On the undriven side of a robot wrist, a carrier must hold the tilt bearing and a slip ring on one axis, and be lined up by that bearing before it is clamped. Heights run outward from the fork leg's inner face: the leg is 11 mm thick, with a 47 mm bore and eight M3 threads on a 54 mm circle in its outer face; the bearing, 25 mm in bore and 7 mm wide, lies from −8 to −1; the slip ring's case, 16 mm across and 26 mm long, is bonded in with its outer end at 2. A 64 mm cover with a 42 mm spigot, 1.5 mm long, seats at 14 under the same screws, and three leads of about 2 mm need room for loops between it and the slip ring. Radial load is up to 300 N; we need 20 a year, for indoor use.

Bearing seat and slip ring must share an axis, so this is a turned piece of 6061 with both seats cut in one chucking.

The stub for the bearing is 25.015 mm across. It ends in a 28 mm shoulder that touches only the inner ring. Inside it, 10 mm of 16 mm bore holds the slip ring's case against a 13 mm lip, through which the leads pass.

The middle is 46 mm across in the leg's 47 mm bore. The 3 mm flange has 3.6 mm holes for the M3 screws, so the piece floats 0.3 mm each way until they are tightened. A tight register there would force the bearing off the axis that the driven side sets.

The outer end is hollowed to 42 mm, 11 mm deep. That makes the room for the lead loops, and its mouth centres the cover.

The part in CadQuery (millimetres):

```python
"""Trunnion. Carries the far bearing and the slip ring, and houses the loops of the socket's leads. Its bearing lines it up with the tilt axis, and it is clamped once the fork is closed"""

import math
import cadquery as cq

LEAD_IN, BREAK = 0.5, 0.3
CUP_SEAT, CUP_LENGTH = 22, 12.5
RING_T, RING_R, RING_SCREW, RING_SCREWS = 5, 27, 3, 8
FORK_Y = 110
CHEEK_T = 11
BODY_Y = 86
DRUM_D = 64
TILT_AT = 27            # the tilt motor's flange, from the centre
RING_RECESS = 1.5
SUPPORT_BORE, SUPPORT_INNER_D, SUPPORT_WIDTH = 25, 28.8, 7      # 6805 on the far cheek's trunnion
TRUNNION_D, TRUNNION_BORE, TRUNNION_PRESS, TRUNNION_ROOM, TRUNNION_FLOOR = 46, 13, 0.015, 42, 3
TRUNNION_FLOAT = 0.3
SLIP_D = 16
SLIP_SEAT = 10

DRUM_END = CUP_SEAT + CUP_LENGTH - RING_T + RING_RECESS     # in the drive's coordinates: outer face of the drum and of the drive cheek's boss
CHEEK_FACE = FORK_Y / 2 - TILT_AT               # in the same coordinates: the drive cheek's outer face
TRUNNION_TOP = CHEEK_T + DRUM_END - CHEEK_FACE  # from the far cheek's inner face: the trunnion's flange stands as high as the near cheek's boss
SUPPORT_AT = CHEEK_T - (FORK_Y - BODY_Y) / 2 - SUPPORT_WIDTH        # from the same face: the far bearing, flush with the body's side
SLIP_AT = SUPPORT_AT + SLIP_SEAT                # and the slip ring's outer end

seat_r = (SUPPORT_BORE + TRUNNION_PRESS) / 2
shoulder_r = math.floor(SUPPORT_INNER_D) / 2
seat_end = SUPPORT_AT + SUPPORT_WIDTH

# Half section, from the outer and inner contours
outside = [
    (seat_r - LEAD_IN, SUPPORT_AT),
    (seat_r, SUPPORT_AT + LEAD_IN),
    (seat_r, seat_end),
    (shoulder_r, seat_end),
    (shoulder_r, 0),
    (TRUNNION_D / 2 - LEAD_IN, 0),
    (TRUNNION_D / 2, LEAD_IN),
    (TRUNNION_D / 2, CHEEK_T),
    (DRUM_D / 2, CHEEK_T),
    (DRUM_D / 2, TRUNNION_TOP - BREAK),
    (DRUM_D / 2 - BREAK, TRUNNION_TOP),
]
inside = [
    (SLIP_D / 2 + BREAK, SUPPORT_AT),
    (SLIP_D / 2, SUPPORT_AT + BREAK),
    (SLIP_D / 2, SLIP_AT),
    (TRUNNION_BORE / 2, SLIP_AT),
    (TRUNNION_BORE / 2, TRUNNION_FLOOR - LEAD_IN),
    (TRUNNION_BORE / 2 + LEAD_IN, TRUNNION_FLOOR),
    (TRUNNION_ROOM / 2, TRUNNION_FLOOR),
    (TRUNNION_ROOM / 2, TRUNNION_TOP - BREAK),
    (TRUNNION_ROOM / 2 + BREAK, TRUNNION_TOP),
]

trunnion = (
    cq.Workplane("XZ")
    .polyline(outside + inside[::-1])
    .close()
    .revolve(360, (0, 0), (0, 1))
)

# Ring screws, with room to float
trunnion = (
    trunnion
    .copyWorkplane(cq.Workplane("XY", origin=(0, 0, TRUNNION_TOP)))
    .polarArray(RING_R, 22.5, 360, RING_SCREWS)
    .hole(RING_SCREW + 2 * TRUNNION_FLOAT, TRUNNION_TOP - CHEEK_T)
)

result = trunnion
```
